Design the lower half of the body cover for a crop-spraying drone; 2,000 a year. It keeps rain and pesticide mist off the electronics. Datum: craft centre, z = 0 on the arm axes, nose to +y.

- Frame plate: underside at z = -29, with 3.4 mm holes at (±32, ±122) and (±100, ±52).
- Upper cover: 1.8 mm wall, edge at z = 0, 364 x 378 mm outline; six M3 screws at z = 5.
- Six rubber arm collars, 52 mm across, every 60° from +x, centred on z = 0.
- Four leg sockets at (±135, ±75), flanges 38 x 44 mm, each screwed up to the plate through this part by four M3.
- Circuit board, 184 x 152 mm, underside at z = -35. It must come out downward past a screwed, gasketed lid.
- Grommets: 25 mm at (±128, -8), 16 mm in both rear flanks. Lamp: 18 mm at (0, -122).

Battery tops are at z = -108.

The cover carries little load, as steel sleeves pass that of the legs through it, but it has many openings, so I mould it in ABS and paint it. It draws downward; the flanks lean in 0.8 mm over 31 mm for release.

The belly is 2.2 mm thick and the flanks about 3.2 mm. A lip 9 mm high, set in 2 mm, runs up inside the upper cover. Pads behind it take threaded inserts for the six screws.

Each leg socket stands in its own walled well, so water there can't reach the board. The well's 2.2 mm roof lies between socket and plate. Clamped there by itself it would be a weak spot: the leg's load would pass through ABS, which creeps, and an M3 screw with so short a grip stretches only about 0.01 mm when tightened, so the screws would slacken. The sixteen screw holes in the roofs are therefore 6.2 mm, each for a steel sleeve 6 x 3.2 x 2.4 mm. The sleeve is 0.2 mm longer than the roof is thick, so steel takes the clamping even where the moulding comes out 0.1 mm too thick; sealant fills the gap between socket and roof. Eight bosses rise to the plate and take tapping screws.

The belly opening is 210 x 158 mm, with cut corners that still pass the board. Eight lid bosses stand 1 mm proud, so the lid lands on them and the gasket's squeeze is fixed. Holes in the flanks are drilled afterwards, which saves slides in the tool.

The model, in CadQuery:

```python
"""Lower shell."""

import math
import cadquery as cq


def sin(degrees):
    return math.sin(math.radians(degrees))


def cos(degrees):
    return math.cos(math.radians(degrees))


def swung(x, y, degrees):
    """The point (x, y) turned about the origin."""
    return x * cos(degrees) - y * sin(degrees), x * sin(degrees) + y * cos(degrees)


def both_sides(half):
    """The points of the right half, followed by their mirror images."""
    return [*half, *((-p[0], *p[1:]) for p in reversed(half))]


UP = (0, 0, 1)
ARM_Z = 470
ARM_ANGLES = range(0, 360, 60)
PLATE_T = 3
STACK_H = 52
FLOOR_Z = ARM_Z - STACK_H / 2
UNDER_Z = FLOOR_Z - PLATE_T
COLLAR_D = 52
SHELL_FACE = 182.2
SHELL_PLAN = both_sides([(56, -178), (127, -137), (157, -100), (168, -58), (182, -42), (182, 42), (168, 58), (157, 100),
                         (127, 137), (56, 178), (32, 200)])
SHELL_CORNER = 10
SHELL_WALL = 2.2
SHELL_RIM = 3.2
LIP_INSET, LIP_H = 2, 9
BELLY_Z = -55
CANOPY_SCREW_EDGES, CANOPY_SCREW_Z = (2, 6, 10, 14, 18, 21), 5
SHELL_BOSSES = both_sides([(32, -122), (100, -52), (100, 52), (32, 122)])
LEAD_HOLES, LEAD_HOLE_D = both_sides([(128, -8)]), 25
SIDE_HOLE_EDGES, SIDE_HOLE_Z, SIDE_HOLE_D = (1, 19), -14, 16
BELLY_OPENING = both_sides([(40, -79), (105, -25), (105, 25), (40, 79)])  # the distribution board comes out this way
BELLY_SCREWS = both_sides([(44, -86), (104, -36), (104, 36), (44, 86)])
BELLY_GASKET_T = 1
SPRUE_Y = 98  # the sprue is cut off at a pad in the belly
LAMP_AT = (0, -122)
LAMP_D = 18
SKID_X = 280
CUSHION_D = 38
SKID_Z = CUSHION_D / 2
LEG_Y = 75
LEG_LEAN = 19
LEG_TOP = (UNDER_Z - SHELL_WALL - SKID_Z) / cos(LEG_LEAN)
LEG_TOP_X = SKID_X - LEG_TOP * sin(LEG_LEAN)
LEG_RIVETS = [(x, y) for x in (-14, 9) for y in (-17, 17)]
LEG_WELL_X, LEG_WELL_HALF = 112, 23
LEG_SLEEVE_HOLE = 6.2  # for a steel sleeve 6 x 3.2 x 2.4, which takes the clamping off the ABS


def outline(points, radius=0):
    """A polygon with rounded corners."""
    wire = cq.Wire.makePolygon([cq.Vector(*p) for p in points], close=True)
    return wire.fillet2D(radius, wire.Vertices()) if radius else wire


def inset(points, by):
    """An anticlockwise polygon with each side moved inward."""
    moved = []
    for a, b, c in zip([points[-1], *points], points, [*points[1:], points[0]]):
        u = (cq.Vector(*b) - cq.Vector(*a)).normalized()
        v = (cq.Vector(*c) - cq.Vector(*b)).normalized()
        reach = by / (1 + u.dot(v))
        moved.append((b[0] - (u.y + v.y) * reach, b[1] + (u.x + v.x) * reach))
    return moved


def turned(profile):
    """A solid of revolution from (radius, place along the axis) points."""
    return cq.Workplane("XZ").polyline(profile).close().revolve(360, (0, 0, 0), (0, 1, 0))


def rod(at, along, d, length):
    return cq.Solid.makeCylinder(d / 2, length, cq.Vector(at), cq.Vector(along))


def ruled(sections):
    """A solid with straight flanks from one placed outline to the next."""
    return cq.Solid.makeLoft(sections, True)


def on_shell(edge, z):
    """The middle of one side of the shell, and the way inward from there."""
    a, b = cq.Vector(*SHELL_PLAN[edge]), cq.Vector(*SHELL_PLAN[(edge + 1) % len(SHELL_PLAN)])
    return (a + b) * 0.5 + cq.Vector(0, 0, z), cq.Vector(UP).cross(b - a).normalized()


LEG_SCREWS = [swung(LEG_TOP_X + x, side * LEG_Y + y, a) for a in (0, 180) for side in (-1, 1) for x, y in LEG_RIVETS]
CANOPY_SCREWS = [on_shell(edge, CANOPY_SCREW_Z) for edge in CANOPY_SCREW_EDGES]
SIDE_HOLES = [on_shell(edge, SIDE_HOLE_Z) for edge in SIDE_HOLE_EDGES]


def shell_level(by, z):
    return outline(inset(SHELL_PLAN, by), max(SHELL_CORNER - by, 6)).moved(cq.Location((0, 0, z)))


def leg_wells(wall):
    """Closed pockets in the belly; a leg socket is screwed to the bottom plate through sleeves in the roof of each."""
    plan = [(LEG_WELL_X, -LEG_WELL_HALF), (190, -LEG_WELL_HALF), (190, LEG_WELL_HALF), (LEG_WELL_X, LEG_WELL_HALF)]
    levels = [outline(inset(plan, by - wall), 4 + wall).moved(cq.Location((0, 0, z)))
              for by, z in ((-1.5, BELLY_Z - 2), (0, UNDER_Z - ARM_Z - SHELL_WALL + wall))]
    well = ruled(levels)
    return [well.translate(cq.Vector(0, y, 0)).rotate(cq.Vector(0, 0, 0), cq.Vector(0, 0, 1), a)
            for a in (0, 180) for y in (-LEG_Y, LEG_Y)]


boss_top = UNDER_Z - ARM_Z

shell = cq.Workplane(obj=ruled([shell_level(0, 0), shell_level(0.8, -31), shell_level(6, -42), shell_level(26, BELLY_Z)]))
shell = shell.union(ruled([shell_level(LIP_INSET, -1), shell_level(LIP_INSET + 0.2, LIP_H)]))

room = ruled([shell_level(SHELL_RIM, LIP_H + 1), shell_level(0.7 + SHELL_RIM, -30),
              shell_level(6 + 1.2 * SHELL_WALL, -42 + 0.3 * SHELL_WALL),
              shell_level(26 + 0.3 * SHELL_WALL, BELLY_Z + SHELL_WALL)])
shell = shell.cut(cq.Workplane(obj=room.cut(*leg_wells(SHELL_WALL))))

for at, inward in CANOPY_SCREWS:  # pads for the canopy's inserts
    pad = cq.Location(cq.Plane(origin=(at.x, at.y, 0), xDir=inward, normal=UP))
    shell = shell.union(ruled([outline([(2.8, -half), (deep, -half), (deep, half), (2.8, half)]).moved(pad * cq.Location((0, 0, z)))
                               for z, deep, half in ((LIP_H, 5.2, 4), (-35, 5.7, 4.5))]))

boss = turned([(0, BELLY_Z + 1), (3.7, BELLY_Z + 1), (3.2, boss_top), (1.25, boss_top), (1.1, boss_top - 12),
               (0.95, BELLY_Z + 3), (0, BELLY_Z + 3)])
for x, y in SHELL_BOSSES:
    shell = shell.union(boss.translate((x, y, 0)))

# the lid lands on these bosses as its gasket is squeezed
lid_boss = turned([(0, -BELLY_GASKET_T), (3, -BELLY_GASKET_T), (3.4, 1), (3.2, 9), (0, 9)])
lid_bore = turned([(0, -BELLY_GASKET_T), (1.2, -BELLY_GASKET_T), (1.05, 1), (1.15, 9), (0, 9)])
for x, y in BELLY_SCREWS:
    shell = shell.union(lid_boss.translate((x, y, BELLY_Z))).cut(lid_bore.translate((x, y, BELLY_Z)))

sprue_pad = turned([(0, -BELLY_GASKET_T), (3.2, -BELLY_GASKET_T), (4, 0), (0, 0)])
shell = shell.union(sprue_pad.translate((0, SPRUE_Y, BELLY_Z)))

belly = cq.Workplane("XY", origin=(0, 0, BELLY_Z))
shell = shell.cut(belly.polyline(BELLY_OPENING).close().extrude(SHELL_WALL).edges("|Z").fillet(6))

for a in ARM_ANGLES:
    shell = shell.cut(rod((*swung(SHELL_FACE - 8, 0, a), 0), (*swung(1, 0, a), 0), COLLAR_D, 12))

# the lip is cut back beside each collar
notch = (
    cq.Workplane("YZ", origin=(SHELL_FACE - 8, 0, 0))
    .polyline(both_sides([(COLLAR_D / 2 + 1, 0), (COLLAR_D / 2 + 2, LIP_H + 1)]))
    .close()
    .extrude(12)
)
for a in ARM_ANGLES:
    shell = shell.cut(notch.rotate((0, 0, 0), (0, 0, 1), a))

for well in leg_wells(0):
    shell = shell.cut(well)
shell = shell.cut(
    cq.Workplane("XY", origin=(0, 0, boss_top)).pushPoints(LEG_SCREWS).circle(LEG_SLEEVE_HOLE / 2).extrude(-SHELL_WALL)
)

shell = shell.cut(belly.pushPoints(LEAD_HOLES).circle(LEAD_HOLE_D / 2).extrude(SHELL_WALL))
shell = shell.cut(belly.pushPoints([LAMP_AT]).circle(LAMP_D / 2).extrude(SHELL_WALL))

for at, inward in CANOPY_SCREWS:
    shell = shell.cut(rod(at + inward, inward, 4, 8))
for at, inward in SIDE_HOLES:
    shell = shell.cut(rod(at, inward, SIDE_HOLE_D, 9))

result = shell
```
